The screen head of a delivery cart rests on this part, which is welded between two sheet-steel cheeks of the mast, 176 mm apart inside. In the plane of the head's floor, measured back from the floor's front edge, the mast's front wall ends at 5.4 mm and the head's back lies at 83 mm; the head's floor is 160 mm wide and brings its load down through two ribs 76 mm to each side of the middle, and its cable slot, 96 mm wide, lies from 51 to 73 mm. A camera 90 mm wide, 48 mm deep with its bracket, is put in from above before the head goes on; the head weighs about 3.5 kg, a person may lean on it with 100 N, and 150 are needed a year.

The part is a shelf with a large hole in it, so what matters is where the load lands. A 5 mm steel plate, laser-cut, needs no bends and welds straight to the cheeks.

It fills the 176 mm between the cheeks and runs from 1 mm behind the front wall to the head's back.

The opening is 104 x 60 mm, from 16 to 76 mm back. The camera with its bracket passes with 7 mm at each end and 12 mm in depth, and the head's cable slot lies wholly over the opening, so cables drop straight through.

At each side 36 mm of plate remains. The head's ribs stand on these strips, only 12 mm from the welds, so the 135 N or so of weight and leaning hardly bends them. The narrow bars before and behind the opening only tie the sides together.

The part in CadQuery (millimetres):

```python
"""Head seat. Spans the hood's cheeks; the camera goes in through its opening; on the floor's plane"""

import math
import cadquery as cq

MAST_W = 180
MAST_T = 2
HOOD_X = -455
HEAD_X, HEAD_TILT, HEAD_RAKE = -442, 14, 9
HEAD_H = 192
HEAD_D = 89
BEZEL_T = 7
SEAT_PLATE_T, SEAT_OPENING, SEAT_OPENING_Y = 5, (104, 60), 46
TILT, RAKE = math.radians(HEAD_TILT), math.radians(HEAD_RAKE)
SHELL_D = HEAD_D - BEZEL_T
FLOOR_L = SHELL_D / math.cos(RAKE)
FLOOR_X = HEAD_X - HEAD_H / 2 * math.sin(TILT) + BEZEL_T * math.cos(TILT)  # the floor's front edge

toe = (HOOD_X + MAST_T + 1 - FLOOR_X) / math.cos(TILT - RAKE)

opening = (
    cq.Workplane("XY")
    .center(0, SEAT_OPENING_Y)
    .rect(*SEAT_OPENING)
    .extrude(-SEAT_PLATE_T)
    .edges("|Z")
    .fillet(4)
)
seat = (
    cq.Workplane("XY")
    .center(0, (toe + FLOOR_L) / 2)
    .rect(MAST_W - 2 * MAST_T, FLOOR_L - toe)
    .extrude(-SEAT_PLATE_T)
    .cut(opening)
)

result = seat
```
